A lab jack's rising carriage must open a limit switch at the top of its travel. The switch hangs under a fixed plate, and it trips when its lever's end is 26.1 mm below that plate. The carriage's top face should then be 46.1 mm below it. This piece stands on the carriage and bridges the difference. The carriage is 15 mm thick aluminium, free for one M5 thread; the lever's end, 3.6 mm wide, lands 5.0 to 6.5 mm to one side of that thread's axis. A cable runs through the carriage 12 mm from the same axis. The lever's force is slight. 300 are needed a year.

46.1 - 26.1 gives a post 20 mm high. Only its height and a flat top matter, so I turn it from 6061 bar, 15 mm in diameter; being round, it needs no aligning, and it stays clear of the cable.

One M5 × 20 screw goes down through the middle. Its head sits in a 9 mm counterbore 8 mm deep, 3 mm below the top, so the lever can't touch it. That leaves 12 mm of post under the head and 8 mm of screw in the carriage.

The counterbore and the 0.5 mm edge chamfer leave a flat ring from 4.5 to 7 mm from the axis. The lever lands on that ring whichever way the post is turned. It is anodised like the parts around it.

CAD program (OpenSCAD, mm):

```openscad
// Limit dog.

$fn = 96;

EDGE = 0.5;
CLEAR = 5.5;  // ISO 273 clearance hole, M5
DOG_D = 15;
DOG_H = 20;
DOG_SINK_D = 9;
DOG_SINK_H = 8;

eps = 0.01;

// Cylinder on z = 0 with both rims chamfered
module chamfered_cylinder(d, h, edge) {
    r = d / 2;
    rotate_extrude()
        polygon([
            [0, 0],
            [r - edge, 0],
            [r, edge],
            [r, h - edge],
            [r - edge, h],
            [0, h]
        ]);
}

module dog() {
    difference() {
        chamfered_cylinder(DOG_D, DOG_H, EDGE);
        translate([0, 0, -eps])
            cylinder(d = CLEAR, h = DOG_H + 2 * eps);
        translate([0, 0, DOG_H - DOG_SINK_H])
            cylinder(d = DOG_SINK_D, h = DOG_SINK_H + eps);
    }
}

dog();
```
